This is the wearer's-side plate of the fork that forms a power arm's forearm. From the elbow axis (forward, up), it holds a 32 × 9 mm ball bearing at the origin; a 12 mm crank bolt passes at (-46.1, -43.0); M6 screws arrive from the fork's other plate, 14 mm away, at (104, -4), (104, -30), (89, -30) and (74, -30) for the sliding gauntlet block and at (43.5, 33.6) and (-25.7, -30.6) for two stops; and a wrist ring begins at 112. A pull of 570 N acts 200 mm out and 70 mm to the wearer's side of the fork's middle, the bearing sees up to 2.6 kN, the wearer's forearm lies alongside, and two are needed a year.

All the interfaces lie in one plane, so this is a laser-cut plate, 10 mm of 6061-T6. The thickness comes from the bearing: its seat is bored 9 mm deep from the outer face and leaves a 1 mm lip with a 26 mm opening. Seat pressure is 2,600 / (32 × 9) = 9 MPa, and the hub keeps 10 mm of metal round it, or 8 mm beside the window.

The six screw holes are tapped here, so those screws are driven from the far side and need no nuts beside the wearer's arm. The crank bolt gets a 12.2 mm hole in a rounded tail.

Forward of the hub the plate is 86 mm high, more than its load needs, so a three-cornered window lightens it. Above and below it at least 15 and 21 mm remain, less a 6 mm screw hole at two places below. The pull acts beside the fork, whose bearings' middles stand 25 mm apart, so this plate takes 570 × (70 + 12.5) / 25 = 1.9 kN of it. At the first block screw that makes at most 1.9 × 74 = 140 N m: 2.1 kN along each strip, or 14 MPa on 15 × 10 mm. The strips also bend across the window's 71 mm: 0.95 kN × 35.5 mm = 34 N m, or 90 MPa at 15 mm deep. Together that is about 105 MPa at most, under half of the alloy's 240 MPa yield. The nose stops 0.2 mm short of the wrist ring, which therefore seats on the block alone. Tumbling rounds the edges beside the sleeve.

The part in build123d (millimetres):

```python
"""Inner rail."""

from math import acos, asin, atan2, cos, degrees, dist, radians, sin
from typing import NamedTuple
from build123d import *

PIPE_THREAD = 9.73  # G1/8, ISO 228
PITCH = {3: 0.5, 4: 0.7, 5: 0.8, 6: 1, 8: 1.25, 10: 1.5, 12: 1.75, PIPE_THREAD: 0.907}
CLEAR = {3: 3.4, 4: 4.5, 5: 5.5, 6: 6.6, 8: 9}
SINK = 2.24  # ISO 10642 head over thread
BEARING_D = 32
BEARING_W = 9
END_PLAY = 0.2
LEAD_IN = 0.5
DOWN, UP = (0, 0, -1), (0, 0, 1)


class Bore(NamedTuple):
    """A hole from its mouth: drilled, flat-bottomed, tapped, reamed, bored, laser-cut or only sunk; a blind tapped one is drilled on by three pitches."""

    at: tuple
    d: float
    depth: float
    how: str = "drill"
    along: tuple = DOWN
    blind: bool = False
    sink: float = 0

    @property
    def drilled(self):
        return self.depth + (3 * PITCH[self.d] if self.blind and self.how == "tap" else 0)

    @property
    def core(self):
        return round(self.d - PITCH[self.d] + 0.001, 1)


def seat_for(at, d, depth, how="ream", along=DOWN, blind=False):
    """A fitting hole with its lead-in."""
    return Bore(at, d, depth, how, along, blind, d + 2 * LEAD_IN)


def polar(radius, angle, centre=(0, 0)):
    return centre[0] + radius * cos(radians(angle)), centre[1] + radius * sin(radians(angle))


def bearing_of(a, b):
    return degrees(atan2(b[1] - a[1], b[0] - a[0]))


def facing(point, way, x_dir=None):
    """A frame whose z points that way."""
    return Plane(origin=point, x_dir=x_dir, z_dir=way).location


ELBOW_RANGE = (5, 105)
HUB_R = 20
PLATE_T = 10
BEARING_LIP_D = 26
ELBOW_CRANK, ELBOW_CRANK_ANGLE = 63, 223  # from the forearm's axis
ELBOW_PIN = polar(ELBOW_CRANK, ELBOW_CRANK_ANGLE)
BUFFER_D = 22
STRUT_ANGLE = 87
ELBOW_STOP = polar(55, STRUT_ANGLE - degrees(asin((HUB_R + BUFFER_D / 2) / 55)) - (ELBOW_RANGE[1] - 90))
BACKSTOP_R, BACKSTOP_ANGLE = 40, 230  # it keeps the elbow from overstretching
ELBOW_STOPS = [polar(BACKSTOP_R, BACKSTOP_ANGLE), ELBOW_STOP]
WRIST_S = 112
FOREARM_STEP = 15
RAIL_H, RAIL_LOW, RAIL_ROWS, BLOCK_EDGE = 48, -38, (-4, -30), 8
RAIL_BOLTS = [(WRIST_S - BLOCK_EDGE - FOREARM_STEP * k, y) for y, count in zip(RAIL_ROWS, (1, 3)) for k in range(count)]
RAIL_WINDOW, RAIL_HOLLOW = [(38, -1, 14), (83, -7, 10), (85, 23, 10)], (32, RAIL_LOW - 150, -150)
SHELL_TOP_BOLTS, SHELL_SIDE_BOLT = (62, 96), (-10, -24)


def cut_holes(holes):
    cutters = []
    for hole in holes:
        top = max(hole.d, hole.sink) / 2
        section = [(0, -0.5), (top, -0.5), *[(top, 0), (hole.d / 2, top - hole.d / 2)] * bool(hole.sink), (hole.d / 2, hole.depth)]
        if hole.drilled > hole.depth:
            section += [(hole.core / 2, hole.depth), (hole.core / 2, hole.drilled)]
        cutters.append(facing(hole.at, hole.along) * Solid.revolve(polygon([*section, (0, hole.drilled)], Plane.XZ), 360, Axis.Z))
    if cutters:
        add(cutters, mode=Mode.SUBTRACT)


def outward(a, b):
    """The way that a belt's run faces between two circles (x, y, r)."""
    return bearing_of(a, b) - degrees(acos((a[2] - b[2]) / dist(a[:2], b[:2])))


def belt(*circles):
    """The face inside a belt laid anticlockwise round circles (x, y, r); a negative r is a hollow."""
    runs = [[Vector(polar(end[2], outward(a, b), end)) for end in (a, b)] for a, b in zip(circles, circles[1:] + circles[:1])]
    edges = []
    for (start, end), (onward, _) in zip(runs, runs[1:] + runs[:1]):
        edges.append(Edge.make_line(start, end))
        if (onward - end).length > 1e-6:
            edges.append(Edge.make_tangent_arc(end, end - start, onward))
    return Face(Wire(edges))


def polygon(points, plane=Plane.XY):
    face = Face(Wire.make_polygon([plane.from_local_coords(p) for p in points]))
    return face if face.normal_at().dot(plane.z_dir) > 0 else -face


def fork_holes(side, bolts, others=()):
    """Holes of a cheek or rail, from its outer face. The outer one (side 1) clears the bolts (x, y, thread, clearance); the inner one is tapped."""
    face, way = side * PLATE_T, (0, 0, -side)
    return [
        Bore((0, 0, face), BEARING_LIP_D, PLATE_T, "cut", way),
        seat_for((0, 0, face), BEARING_D - 0.02, BEARING_W, "bore", way, True),
        *[Bore((x, y, face), clear, PLATE_T, along=way) if side > 0 else Bore((x, y, face), thread, PLATE_T, "tap", way) for x, y, thread, clear in bolts],
        *[Bore((x, y, face), d, PLATE_T, how, way) for x, y, d, how in others],
    ]


def rail_holes(side):
    """In the fork's other plate (side 1) the front stop's screw is sunk; in this one its hole is tapped."""
    holes = fork_holes(side, [(*at, 6, CLEAR[6]) for at in (*RAIL_BOLTS, *ELBOW_STOPS)], [(*ELBOW_PIN, 12.2, "drill"), *[(*SHELL_SIDE_BOLT, 4, "tap")] * (side > 0)])
    holes = [hole._replace(sink=6 * SINK) if hole.at == (*ELBOW_STOP, PLATE_T) else hole for hole in holes]
    return holes + [Bore((x, RAIL_H, PLATE_T / 2), 4, 8, "tap", (0, -1, 0), True) for x in SHELL_TOP_BOLTS if side > 0 and x > 0]


def rail_outline():
    nose = WRIST_S - END_PLAY - 6
    with BuildSketch() as outline:
        add(belt((*ELBOW_PIN, 14), RAIL_HOLLOW, (nose, RAIL_LOW + 6, 6), (nose, RAIL_H - 6, 6), (ELBOW_STOP[0] + 4, RAIL_H - 14, 14), (0, 0, 26)))
        add(belt(*RAIL_WINDOW), mode=Mode.SUBTRACT)
    return outline.face()


outline = rail_outline()
low = -PLATE_T
thickness = PLATE_T
holes = rail_holes(-1)

with BuildPart() as piece:
    extrude(Pos(0, 0, low) * outline, thickness, UP)
    cut_holes(holes)

result = piece.part
```
